- Carries one rotor of a six-rotor drone and hides its wiring. The operator replaces arms as spares, so they must be cheap.
- Datum: the arm's inner end on its axis; x outward and level, z up.
- Inner end: slides over a plug 36.2 mm across and 41.5 mm long, with 0.1 mm for glue. A collar with a 38.3 mm bore must slide over the first stretch.
- Outer end: centre at x = 484.4, z = 90.8, rising at 17°. It enters a seat 38.2 mm across at its bottom and 70 mm deep.
- Rivets: one of 3.2 mm at each end, in 3.3 mm holes. The plug's hole is on top, 34.5 mm from the datum; the seat's is underneath, 10 mm short of the arm's outer end, measured along the axis.
- Load: the rotor pulls up with 47 N at x = 561.5, twists about its vertical axis with 1.5 N m and tilts with an estimated 6.2 N m.
- The tip should move no more than a few millimetres.
- Three leads of up to 3 mm run inside.
- Outdoors in all seasons; 720 a year.

The two seats call for round tube of 38 mm with a 0.8 mm wall. In 6061-T6 it is cheap drawn tube that needs only bending, two holes and paint.

Stress is low. Where the inner plug ends, 47 N × 520 mm plus the tilt makes 30.6 N m; on 852 mm³ that gives 36 MPa. The tip rises about 2 mm.

The bend is the real choice. A tight one of three diameters would stretch the outer wall by 19/114 = 17%, too much for hardened tube. I roll a single arc of 900 mm radius, which stretches it by 2%. The first 53 mm stay straight for the plug and the collar. The last 176 mm are straight again, more than the 70 mm seat needs.

Each end has one 3.3 mm rivet hole. The root's is on top, where lift squeezes the wall; the tip's is underneath.

The part in FreeCAD (millimetres):

```python
"""Arm."""

import math
import FreeCAD as App
import Part
from FreeCAD import Vector

RIVET_HOLE = 3.3


def sin(degrees):
    return math.sin(math.radians(degrees))


def cos(degrees):
    return math.cos(math.radians(degrees))


ARM_D, ARM_WALL, ARM_ROOT, ARM_BEND_R, ARM_RISE, ARM_TIP = 38, 0.8, 53, 900, 17, 176
COUPLING_X = 236
ROOT_RIVET_Z = 37
FLANGE_T = 2.5
ARM_START = COUPLING_X + FLANGE_T
ARM_END = (ARM_START + ARM_ROOT + ARM_BEND_R * sin(ARM_RISE) + ARM_TIP * cos(ARM_RISE),
           ARM_BEND_R * (1 - cos(ARM_RISE)) + ARM_TIP * sin(ARM_RISE))
TIP_RIVET_Z = -10
FLIP = App.Rotation(Vector(1, 0, 0), 180)


def bent_tube(profile, run):
    """A bent tube: it starts along x and bends toward z."""
    at, heading, pieces = Vector(), 0, []
    for step in run:
        if isinstance(step, tuple):
            angle, radius = step
            centre = at + Vector(-sin(heading), 0, cos(heading)) * radius
            axis = Vector(0, -1, 0)
            pieces.append(profile.revolve(centre, axis, angle))
            profile = profile.rotated(centre, axis, angle)
            heading += angle
            at = centre + Vector(sin(heading), 0, -cos(heading)) * radius
        else:
            move = Vector(cos(heading), 0, sin(heading)) * step
            pieces.append(profile.extrude(move))
            profile = profile.translated(move)
            at = at + move
    return pieces[0].multiFuse(pieces[1:]).removeSplitter()


ARM_RUN = [ARM_ROOT, (ARM_RISE, ARM_BEND_R), ARM_TIP]
ARM_RIVETS = [App.Placement(Vector(ROOT_RIVET_Z - FLANGE_T, 0, 0), App.Rotation()),  # on the tube's axis, with z toward the head
              App.Placement(Vector(ARM_END[0] - ARM_START, 0, ARM_END[1]), App.Rotation(Vector(0, 1, 0), -ARM_RISE))
              * App.Placement(Vector(TIP_RIVET_Z, 0, 0), FLIP)]

circles = [Part.Wire(Part.makeCircle(radius, Vector(), Vector(1, 0, 0)))
           for radius in (ARM_D / 2, ARM_D / 2 - ARM_WALL)]
arm = bent_tube(Part.makeFace(circles, "Part::FaceMakerBullseye"), ARM_RUN)
for rivet in ARM_RIVETS:
    arm = arm.cut(Part.makeCylinder(RIVET_HOLE / 2, ARM_D).transformed(rivet.toMatrix()))

result = arm
Part.show(result)
```
